Inside a robot's gripper, one worm drives both jaws. This part closes the front of the gear housing and carries the worm's front end. Datum: the worm's axis and the housing's front face.

- Housing front: 144 × 40 mm, with an opening 113.5 × 27 mm.
- M5 threads in the housing at (±64, ±11).
- Worm journal: 10 mm in diameter, reaching 9 mm in front of the face. Its shoulder stands 1.05 mm behind the face.
- Bearing: flanged plain bush, 12 mm outside and 8 mm long, with a flange 18 mm across and 1 mm thick.
- Worm thrust: up to 3.3 kN, in either direction.
- Objects knock against the front, so nothing may stand out.
- Greased inside; rain and dirt outside.
- 50 pieces a year.

When the worm pushes forward, this cover becomes a beam between its end screws. That load picks the thickness. With 3.3 kN in the middle of a 128 mm span, a 10 mm plate would bow up to 0.6 mm off the housing and open the joint to rain and dirt. At 16 mm it bows 0.15 mm at most, and non-setting sealant on the joint spans that.

The moment is 106 N m. Beside the 12 mm seat, a section 28 mm wide and 16 mm thick sees 88 MPa. That is about a third of the yield of 6061, so either alloy is strong enough. 7075 is harder, and dents less when objects knock against it.

So it is a plain 7075 plate, 144 × 40 × 16 mm, cut by water jet to the housing's outline. The bush's seat is reamed to 12 mm. Its flange lies on the inner face and takes the thrust from the worm's shoulder. The seat is blind, because a hole right through would leave the gap round the journal open to the front. It is 10 mm deep, and the journal ends 1 mm short of its floor.

Four M5 × 25 screws at the ends take 0.83 kN each, and reach 9 mm into the housing. They are countersunk, so the front stays flat.

The part in CadQuery (millimetres):

```python
"""Palm cover."""

import cadquery as cq

PALM_W = 144
PALM_T = 40
PALM_COVER_T = 16
CLEAR = {3: 3.4, 4: 4.5, 5: 5.5, 6: 6.6, 8: 9, 10: 11, 12: 13.5}


def corners(a, b):
    return [(a, b), (-a, b), (-a, -b), (a, -b)]


PALM_COVER_BOLTS = corners(64, 11)


def countersink(places, d):
    """For an ISO 10642 head."""
    return places.cskHole(CLEAR[d], 2 * 1.12 * d, 90)


PALM_BUSH_D = 12
PALM_SEAT_L = 10  # blind, to keep rain and dirt out; the journal ends 1 mm short of its floor

cover = (
    cq.Workplane("XY")
    .box(PALM_W, PALM_T, PALM_COVER_T, centered=(True, True, False))
    .faces("<Z")
    .workplane()
    .hole(PALM_BUSH_D, PALM_SEAT_L)
)

result = countersink(
    cover.faces(">Z").workplane(origin=(0, 0, PALM_COVER_T)).pushPoints(PALM_COVER_BOLTS), 5
)
```
